The end of a robot's forearm is a fork in which the tilting wrist body turns. Datum: the wrist centre, with the tilt axis across. The body is 80 mm wide and, within 50 mm of the axis's height, reaches 67 mm back. On one side sits its reducer: body Ø62, flange Ø79 with eight M4 on Ø71, seated 62 mm out; its pulley and shaft reach 93 mm out. On the other a 50 × 65 × 7 bearing lies from 46 to 53 mm out. A 40 mm servo motor lies parallel to the axis, 105 mm behind it, and its belt must be tightened. The forearm tube ends 168 mm behind: flange Ø102, spigot Ø76 × 3, twelve M5 on Ø92, and midway between two of them a Ø4 dowel, 15° above level on the bearing's side. Cables come through it and are gripped here. Inside, the leads of the tool flange's motor need a connector on an M3 screw and a clip on an M4, and an earth wire ends on another M4. The joint peaks at 43 N m and carries 8.5 kg. Weight counts; the wrist needs a zero mark. 300 a year.

Weight decides. The loads are small: 43 N m on eight M4 at 35.5 mm is 150 N a screw. So the fork is a shell with 4 mm walls, cored and sand cast in A356, with thicker metal only round seats and threads. Plates screwed together would weigh more and lose the line between reducer and bearing.

The cheeks stand 42 mm to each side of the centre, which leaves 2 mm beside the body, and the bridge lies 70 mm back, about 3 mm clear of the body at the ends of its tilt. The reducer's cheek ends 94 mm out, just past the shaft; the bearing's ends at 77. Both are open outside, so belt, motor and cables can be reached, and have threaded lugs for covers.

A shelf inside carries the motor's plate, which slides there to tighten the belt. The rear takes the tube, with a deeper bore for a rubber disc that grips the cables. An ear with a Ø3 hole takes a pin for zeroing the wrist.

The part in build123d (millimetres):

```python
"""Wrist fork."""

import functools
import math
from collections import namedtuple
from build123d import *

REACH = 1292
SHOULDER_OFFSET = 85  # axis 1 to axis 2
UPPER_ARM = 528
FOREARM = REACH - SHOULDER_OFFSET - UPPER_ARM
Y2 = -SHOULDER_OFFSET
Y5 = Y2 - FOREARM
DRAFT = 1.2
STOCK = 2.5  # on cast faces that are machined
OVER = 6  # a cast body runs this far past a machined face before it is trimmed
PLAY = 0.04  # off the diameter of a spigot in an H7 bore
LEAD = 0.6  # lead-in chamfer
EDGE_BREAK = 0.5  # on the castings' cut edges that a hand meets
PITCH = {3: 0.5, 4: 0.7, 5: 0.8, 6: 1.0, 8: 1.25, 10: 1.5, 32: 1.5}
SINK = {4: 7.5, 6: 11, 8: 14, 10: 18}  # counterbores
DOWEL, DOWEL_LENGTH = 4, 12
DOWEL_PRESS = 0.01
MARK = 3
UP, DOWN = (Align.CENTER, Align.CENTER, Align.MIN), (Align.CENTER, Align.CENTER, Align.MAX)
X, Y, Z = Vector(1, 0, 0), Vector(0, 1, 0), Vector(0, 0, 1)
Holes = namedtuple("Holes", "face points kind size d depth through sink")
Recess = namedtuple("Recess", "face d depth lead", defaults=(0,))


def facing(origin, normal, across=None):
    return Plane(origin, x_dir=across or (Y if abs(normal.X) else X), z_dir=normal)


def polar(radius, angle):
    return radius * math.cos(math.radians(angle)), radius * math.sin(math.radians(angle))


def circle(d, count, start=0):
    return [polar(d / 2, start + 360 * k / count) for k in range(count)]


def corners(u, v, centre=(0, 0)):
    return [(centre[0] + a * u, centre[1] + b * v) for a, b in ((1, 1), (-1, 1), (-1, -1), (1, -1))]


def tapped(face, points, size, depth, through=False):
    return Holes(face, points, "tap", size, size, depth, through, 0)


def reamed(face, points, d, depth, through=False):
    return Holes(face, points, "ream", d, d, depth, through, 0)


def drilled(face, points, d, depth, through=False):
    return Holes(face, points, "drill", d, d, depth, through, 0)


def drill_depth(holes):
    """How deep the drill's full diameter goes."""
    if holes.through:
        return holes.depth + 0.5
    return holes.depth + {"tap": 2 * PITCH.get(holes.size, 0), "ream": 1}.get(holes.kind, 0)


def drill_size(holes):
    return round({"tap": holes.size - PITCH.get(holes.size, 0), "ream": holes.d - (0.2 if holes.d < 13 else 0.5)}.get(holes.kind, holes.d), 1)


def cut(*features):
    """Holes and recesses, taken from the part that is being built."""
    for f in features:
        if isinstance(f, Recess):
            with Locations(f.face.offset(-f.depth)):
                Cylinder(f.d / 2, f.depth + 0.01, align=UP, mode=Mode.SUBTRACT)
            if f.lead:
                with Locations(f.face.offset(0.01)):
                    Cone(f.d / 2 - 0.1, f.d / 2 + f.lead + 0.01, f.lead + 0.11, align=DOWN, mode=Mode.SUBTRACT)
            continue
        with Locations(f.face.offset(0.5)), Locations(*f.points):
            Cylinder(f.d / 2, f.depth + 0.5 + 0.5 * f.through, align=DOWN, mode=Mode.SUBTRACT)
            if f.kind in ("tap", "ream") and not f.through:
                Cylinder(drill_size(f) / 2, drill_depth(f) + 0.5, align=DOWN, mode=Mode.SUBTRACT)
            if f.sink:
                Cylinder(SINK[f.size] / 2, f.sink + 0.5, align=DOWN, mode=Mode.SUBTRACT)


def skim(face, d):
    """A face machined flat, d across."""
    return Recess(face.offset(2 * OVER), d, 2 * OVER)


def break_rim(face, d):
    """Chamfers the edge of a round face, d across."""
    turn([(d / 2 - EDGE_BREAK - 1, 1), (d / 2 + 1, 1), (d / 2 + 1, -EDGE_BREAK - 1)], Mode.SUBTRACT, face)


def spot_faces(holes, d):
    """Flat seats round a set of holes, on cast bosses."""
    return [Recess(facing(holes.face.from_local_coords((*p, STOCK + 1)), holes.face.z_dir), d, STOCK + 1) for p in holes.points]


def broken(points):
    """A profile of (r, z) points; a third number chamfers that corner."""
    out = []
    for before, p, after in zip(points[-1:] + points[:-1], points, points[1:] + points[:1]):
        if len(p) == 2:
            out.append(p)
            continue
        for q in (before, after):
            f = p[2] / math.dist(p[:2], q[:2])
            out.append((p[0] + (q[0] - p[0]) * f, p[1] + (q[1] - p[1]) * f))
    return out


def outline(points):
    """A flat face from (u, v) corners; a third number rounds that corner."""
    with BuildSketch(mode=Mode.PRIVATE) as shape:
        with BuildLine():
            Polyline(*[p[:2] for p in points], close=True)
        make_face()
        for p in points:
            if len(p) == 3:
                fillet(shape.vertices().sort_by_distance((p[0], p[1], 0))[0], p[2])
    face = shape.face()
    return face if face.normal_at().Z > 0 else -face


def slot(middle, centres, wide):
    """A flat face with round ends that lie so far apart along u."""
    with BuildSketch(mode=Mode.PRIVATE) as shape:
        with Locations(middle):
            SlotCenterToCenter(centres, wide)
    return shape.face()


def turn(profile, mode=Mode.ADD, on=Plane.XY):
    """Revolves an (r, z) profile about the z of a plane."""
    revolve(on.location * (Plane.XZ * outline(broken(profile))), Axis(on.origin, on.z_dir), mode=mode)


Servo = namedtuple("Servo", "watts torque frame pilot circle screw flange front rear length cap notch shaft shaft_length key key_length end_screw plugs plug_size plug_amps grams")
SERVO_40 = Servo(100, 0.32, 40, 30, 46, 3, 5, 58, 92, 109, 39, 13, 8, 25, 3, 10, 3, ((36, 54), (94, 106)), (12, 7.5), 5, 600)
Wave = namedtuple("Wave", "size ratio rated peak d flange circle count screw body top out out_z out_circle out_count out_screw pilot ring bore grams")
WAVE_5 = Wave(17, 80, 22, 43, 79, 6, 71, 8, 4, 62, 31, 48, 35, 27, 6, 5, 48, 55, 10, 680)
HOLLOW_OUT_Z = 19
Stage = namedtuple("Stage", "servo teeth centres wide flanges hub hub_d set_screw")
STAGE_5 = Stage(SERVO_40, 30, 105, 6, 2, 4.5, 20, 3)
COUPLING_SCREW = 3
BOND_SCREW, BOND_THREAD = 4, 9.5  # earth screws
Clip = namedtuple("Clip", "d wide high screw_at leg screw")
LEAD_CLIP = Clip(10.5, 10, 7.25, 13, 18, 4)


def wave_holes(wave):
    return circle(wave.circle, wave.count, 180 / wave.count)


def oval(r, centres):
    return slot((centres / 2, 0), centres, 2 * r)


Tube = namedtuple("Tube", "length flange_d flange neck belly spigot spigot_length wall circle count flute_length flute_depth flute_r")
FORE_TUBE = Tube(413, 102, 6, 78, 96, 76, 3, 4.5, 92, 12, 272, 2.1, 27)


def tube_holes(tube):
    return circle(tube.circle, tube.count)


def tube_dowel(tube):
    return [polar(tube.circle / 2, 180 / tube.count)]


def tube_seat(tube, face, depth):
    """Spigot bore, threads and dowel hole for a tube's flange; the face's x lies on a flute."""
    return (Recess(face, tube.spigot, tube.spigot_length + 0.5, LEAD), tapped(face, tube_holes(tube), 5, depth), reamed(face, [(x, -y) for x, y in tube_dowel(tube)], DOWEL - DOWEL_PRESS, DOWEL_LENGTH - tube.flange + 1))


J4_BACK_Y = -62
ROLL_T = 17
TUBE_ROOT_Y = Y2 + J4_BACK_Y - HOLLOW_OUT_Z - ROLL_T
CHEEK_R, BELT_CENTRES, FORK_EDGE, GAP_EDGE = 50, STAGE_5.centres, 1.2, 2.5
CHEEK_NEAR, CHEEK_FAR, CHEEK_GAP, BRIDGE_Y = -94, 77, 42, 70
FORK_WALL, FORK_RING, COVER_LIP, COVER_LUG = 4, 16, (3.5, 4), (9, 12)  # lip and lugs: width and depth
NEAR_FLOOR, NEAR_WALL, SHELF_Y, FAR_FLOOR = -70, -60, 88, 54  # the J5 motor's shelf, and the top of the bearing's boss
FORK_END = TUBE_ROOT_Y - FORE_TUBE.length - Y5
COVER_TIP = 45
COVER_PAIRS = (26.5, 41)
COVER_SCREWS = [(-COVER_TIP, 0), (BELT_CENTRES + COVER_TIP, 0), *corners(*COVER_PAIRS, (BELT_CENTRES / 2, 0))]
EAR_X, EAR_R, EAR_Y, EAR_ROUND = (50, 59), 12, -44, 4
J5_BACK_X, J5_MARK_R = -68, 52.5  # with the wrist straight, a pin through the ear enters the tilt body
TRUNNION_BEARING = (50, 65, 7)
NEAR_FACE, FAR_FACE = facing((CHEEK_NEAR, 0, 0), -X), facing((CHEEK_FAR, 0, 0), X)
FORK_FACE = facing((0, FORK_END, 0), Y)
J5_SEAT = facing((J5_BACK_X + WAVE_5.flange, 0, 0), -X)
PLATE_SEAT = facing((NEAR_FLOOR + 2, BELT_CENTRES, 0), -X)
FORK_J5 = (Recess(J5_SEAT.offset(STOCK + 0.5), WAVE_5.d + 1, STOCK + 0.5), Recess(J5_SEAT, WAVE_5.body, 21, LEAD), Recess(PLATE_SEAT.offset(3), WAVE_5.d + 1, 3))
FORK_THREADS = tapped(J5_SEAT, wave_holes(WAVE_5), WAVE_5.screw, 10.5)
PLATE_THREADS = tapped(PLATE_SEAT, corners(9, 29), 4, NEAR_WALL - NEAR_FLOOR - 2, through=True)
BEARING_X = FAR_FLOOR - 8
FORK_BEARING = (Recess(facing((FAR_FLOOR, 0, 0), X), TRUNNION_BEARING[1] + PLAY / 2, FAR_FLOOR - BEARING_X + 0.5, LEAD), Recess(facing((FAR_FLOOR, 0, 0), X), WAVE_5.body + 0.5, FAR_FLOOR - CHEEK_GAP + 1))  # G7: the outer ring slides
NEAR_THREADS, FAR_THREADS = tapped(NEAR_FACE, COVER_SCREWS, 4, 8), tapped(FAR_FACE, COVER_SCREWS, 4, 8)
EAR_HOLE = drilled(facing((EAR_X[1], 0, 0), X), [(-J5_MARK_R, 0)], MARK, EAR_X[1] - EAR_X[0], through=True)
LEAD_DISC_T, LEAD_DISC_SQUEEZE = 4, 0.6
FORK_TUBE_SEAT = (Recess(FORK_FACE, FORE_TUBE.spigot, FORE_TUBE.spigot_length + LEAD_DISC_T - LEAD_DISC_SQUEEZE, LEAD), *tube_seat(FORE_TUBE, FORK_FACE, 11.5)[1:])
FORK_LEADS_X, FORK_LEADS_Z = 60.5, -22  # the leads of the tool flange's motor run from their connector, past a clip, into a loop round the tilt axis
FORK_CLIP_THREAD = tapped(facing((FORK_LEADS_X, 60, FORK_LEADS_Z), X, Z), [(LEAD_CLIP.screw_at, 0)], LEAD_CLIP.screw, 8)
FORK_COUPLING_THREAD = tapped(facing((FORK_LEADS_X, 103, FORK_LEADS_Z), X), [(0, 0)], COUPLING_SCREW, 10, through=True)
FORK_BOND_THREAD = tapped(facing((59, 58, 22), X), [(0, 0)], BOND_SCREW, BOND_THREAD)
FORK_BOND_SEAT = spot_faces(FORK_BOND_THREAD, 14)[0]


def cheek_outline(r):
    return oval(r, BELT_CENTRES)


def fork_gap(wall=0):
    half, back = CHEEK_GAP + wall, BRIDGE_Y + wall
    return outline([(-half, -70), (half, -70), (half, back, 6 + wall), (-half, back, 6 + wall)])


@functools.cache
def fork_body():
    with BuildPart() as body:
        extrude(Plane.YZ.offset(CHEEK_NEAR - OVER) * cheek_outline(CHEEK_R), CHEEK_FAR - CHEEK_NEAR + 2 * OVER, dir=X)
        extrude(fork_gap(), CHEEK_R + 1, both=True, taper=-DRAFT, mode=Mode.SUBTRACT)
        fillet(body.edges(Select.NEW), GAP_EDGE)
        r = FORE_TUBE.flange_d / 2
        turn([(0, OVER), (r, OVER), (r, -20), (r - 4, -45), (0, -45)], on=FORK_FACE)
        with BuildPart():
            with Locations(facing((EAR_X[0], EAR_Y, 0), X)):
                Cone(EAR_R, EAR_R - 1, EAR_X[1] - EAR_X[0], align=UP)
            fillet(edges().sort_by(Axis.X)[-1], EAR_ROUND)
    return body.part


@functools.cache
def fork_room():
    """The hollow that leaves a thin shell, with metal round each seat and thread."""
    r, wide, ring = CHEEK_R - FORK_WALL, CHEEK_FAR - CHEEK_NEAR, FORE_TUBE.flange_d / 2 - FORK_WALL - 1
    with BuildSketch() as lugs:
        for p in map(Vector, COVER_SCREWS):
            middle = Vector(min(max(p.X, 0), BELT_CENTRES), 0)
            SlotCenterPoint(middle + (p - middle).normalized() * CHEEK_R, p, COVER_LUG[0])
    shelf = outline([(SHELF_Y, 22), (SHELF_Y, CHEEK_R), (FORK_END, CHEEK_R), (FORK_END, -CHEEK_R), (SHELF_Y, -CHEEK_R), (SHELF_Y, -22), (BELT_CENTRES + 31, -22, 5), (BELT_CENTRES + 31, 22, 5)])
    with BuildPart() as room:
        extrude(Plane.YZ.offset(CHEEK_NEAR + COVER_LIP[1]) * cheek_outline(r), wide - 2 * COVER_LIP[1], dir=X)
        fillet(room.edges().filter_by(Plane.YZ), 2)
        extrude(fork_gap(FORK_WALL), CHEEK_R + 1, both=True, taper=-DRAFT, mode=Mode.SUBTRACT)
        fillet(room.edges(Select.NEW), 2)
        for face in (NEAR_FACE, FAR_FACE):
            extrude(face * cheek_outline(r - COVER_LIP[0]), OVER, both=True)
            extrude(face.offset(-COVER_LUG[1]) * lugs.sketch, COVER_LUG[1] + 2 * OVER, dir=face.z_dir, mode=Mode.SUBTRACT)
        extrude(Plane.YZ.offset(NEAR_FLOOR) * shelf, NEAR_WALL - NEAR_FLOOR, dir=X, mode=Mode.SUBTRACT)
        with Locations(J5_SEAT.offset(STOCK)):
            Cone(WAVE_5.d / 2 + 3.5, WAVE_5.d / 2 - 0.5, 20, align=DOWN, mode=Mode.SUBTRACT)
            with Locations((15, 0)):
                Box(2 * CHEEK_R, 2 * CHEEK_R, 20, align=(Align.MAX, Align.CENTER, Align.MAX), mode=Mode.SUBTRACT)
        with Locations(FORK_BEARING[0].face):
            Cone(TRUNNION_BEARING[1] / 2 + 6.5, TRUNNION_BEARING[1] / 2 + 4.5, 10, align=DOWN, mode=Mode.SUBTRACT)
        with Locations(FORK_CLIP_THREAD.face), Locations(*FORK_CLIP_THREAD.points):
            Cone(7, 5, 17, align=DOWN, mode=Mode.SUBTRACT)
        with Locations(FORK_BOND_THREAD.face.offset(STOCK)):
            Cone(8, 6, 18, align=DOWN, mode=Mode.SUBTRACT)
        with BuildSketch(FORK_COUPLING_THREAD.face):
            SlotCenterPoint((0, -15), (0, 0), 12)
        extrude(amount=-FORK_COUPLING_THREAD.depth, mode=Mode.SUBTRACT)
        with Locations(facing((NEAR_FLOOR, 0, 0), X)):
            Cylinder(27.5, FAR_FLOOR - NEAR_FLOOR + 2, align=UP)
        turn([(0, 35), (FORE_TUBE.spigot / 2 - 3, 35), (FORE_TUBE.spigot / 2 - 3, -FORK_RING), (ring, -FORK_RING, 2), (ring, -20), (ring - 3, -45), (0, -45)], on=FORK_FACE)
    return room.part


with BuildPart() as fork:
    add(fork_body())
    cut(skim(NEAR_FACE, 330), skim(FAR_FACE, 330), skim(FORK_FACE, FORE_TUBE.flange_d + 4))
    chamfer([e for f in (fork.faces().sort_by(Axis.X)[0], fork.faces().sort_by(Axis.X)[-1]) for e in f.edges()], FORK_EDGE)
    add(fork_room(), mode=Mode.SUBTRACT)
    cut(*FORK_J5, FORK_THREADS, PLATE_THREADS, *FORK_BEARING, NEAR_THREADS, FAR_THREADS, FORK_CLIP_THREAD, FORK_COUPLING_THREAD, FORK_BOND_SEAT, FORK_BOND_THREAD, EAR_HOLE, *FORK_TUBE_SEAT)
    break_rim(FORK_FACE, FORE_TUBE.flange_d)

result = fork.part
```
